- Body of a hand-held thumb piano: its face vibrates, and it carries everything else. A flat lid 4 mm thick closes its back, but for two 9 mm holes that the fingers cover and open, 100 mm from the front and 28 mm to either side of the centreline.
- Datum: top face, centreline, front end.
- On the face: bridge 105 x 10 mm centred at 119.5 mm, pressing down with 368 N; backstop 98 x 10 mm at 155 mm, 435 N down.
- Five ST3.9 screws pass freely at 145 mm, at 0, ±23 and ±40.25 mm across. They pull a block, 96 x 24 x 22 mm, up against the face's underside, centred on the screw line.
- Thumbs come in over both long edges, between 10 and 70 mm from the front.
- The air inside should resonate near the octave from 262 to 523 Hz.
- Lid glue seam at least 3 mm wide, with no levelling afterwards.
- Room: 200 x 150 mm, 43 mm deep.
- Indoors, 30 to 70 % humidity, bare hands. 30,000 a year.

Face and walls are routed from one mahogany block, so no seam shows between them. The face is 4 mm thick. Between block edge and bridge it bends to 368 x 13.5 / (97 x 4² / 6) = 19 MPa, about a quarter of the wood's strength.

The hollow, 97 x 154 mm, takes the block with 0.5 mm to spare at each end. It leaves about 300 cm³ of air, which a 29 mm hole tunes to about 480 Hz while the fingers cover both holes in the lid. With both open it rises to about 580 Hz, two semitones above the octave.

Scoops 11 mm wide and 13 mm deep make room for the thumbs. The body is 132 mm wide in front and 109 mm at the rear. With parallel sides 109 mm apart, the scoops would all but break into the hollow; here 5 mm of wood remains.

The lid's rebate is 4.5 mm deep inside a 4 mm rim, so the lid sinks 0.5 mm and nothing needs levelling. Outer edges have a 2 mm radius for the hands. The screw holes are 4.3 mm.

The model, in CadQuery:

```python
"""Soundboard."""

import cadquery as cq
from math import atan, cos, degrees, radians, sin

LENGTH, FRONT_W, REAR_W = 176, 132, 109
DEPTH, PLATE_T = 32, 4
TAPER = degrees(atan((FRONT_W - REAR_W) / 2 / LENGTH))
CORNER_R, EDGE_R = 3, 2
HOLE_D, HOLE_Y = 29, 62
HOLLOW_W, HOLLOW_L, HOLLOW_R = 97, 154, 9
RIM = 4
REBATE_H = 4.5
SCOOP_ALONG, SCOOP_W, SCOOP_R = 41, 11, 52
SCOOP_SECTION = [(2.5, 40), (34, 30)]  # radius, degrees
SCREW_Y = 145
CLEAR_D = 4.3
NOTES = "D6 B5 G5 E5 C5 A4 F4 D4 C4 E4 G4 B4 D5 F5 A5 C6 E6".split()
TINE_PITCH = 5.75
MIDDLE = len(NOTES) // 2
TINE_XS = [(key - MIDDLE) * TINE_PITCH for key in range(len(NOTES))]
SCREW_XS = [TINE_XS[MIDDLE + step] for step in (-7, -4, 0, 4, 7)]


def side_place(side):
    """The front end of a side's top edge, with Y along that edge. side is -1 for left, 1 for right."""
    return cq.Location((side * FRONT_W / 2, 0, 0), (0, 0, side * TAPER))


def scoop_cutter():
    section = cq.Workplane("YZ").moveTo(SCOOP_R, 0)
    x, y, angle = SCOOP_R, 0, 90
    for radius, turn in SCOOP_SECTION:
        cx = x - radius * cos(radians(angle))
        cy = y - radius * sin(radians(angle))
        middle, end = [
            (cx + radius * cos(radians(a)), cy + radius * sin(radians(a)))
            for a in (angle + turn / 2, angle + turn)
        ]
        section = section.threePointArc(middle, end)
        (x, y), angle = end, angle + turn
    return (
        section.lineTo(0, y)
        .lineTo(0, 1)
        .lineTo(SCOOP_R, 1)
        .close()
        .revolve(360, (0, 0), (0, 1))
    )


def box_block(height, inset=0, corner_r=CORNER_R):
    """The box outline, extruded up from the back."""
    outline = (
        cq.Workplane("XY", origin=(0, 0, -DEPTH))
        .polyline([
            (-FRONT_W / 2, 0),
            (FRONT_W / 2, 0),
            (REAR_W / 2, LENGTH),
            (-REAR_W / 2, LENGTH),
        ])
        .close()
    )
    if inset:
        outline = outline.offset2D(-inset)
    return outline.extrude(height).edges("|Z").fillet(corner_r)


box = box_block(DEPTH)
scoop = scoop_cutter()
for side in (-1, 1):
    centre = side_place(side) * cq.Location((side * (SCOOP_R - SCOOP_W), SCOOP_ALONG, 0))
    box = box.cut(scoop.translate(centre.toTuple()[0]))
box = box.faces("#Z or %CYLINDER").edges("not |Z").fillet(EDGE_R)

hollow = (
    cq.Workplane("XY", origin=(0, LENGTH / 2, -DEPTH))
    .rect(HOLLOW_W, HOLLOW_L)
    .extrude(DEPTH - PLATE_T)
    .edges("|Z")
    .fillet(HOLLOW_R)
)
box = box.cut(hollow).cut(box_block(REBATE_H, RIM, HOLLOW_R))

result = (
    box.copyWorkplane(cq.Workplane("XY"))
    .pushPoints([(0, HOLE_Y)])
    .hole(HOLE_D, PLATE_T)
    .copyWorkplane(cq.Workplane("XY"))
    .pushPoints([(x, SCREW_Y) for x in SCREW_XS])
    .hole(CLEAR_D, PLATE_T)
)
```
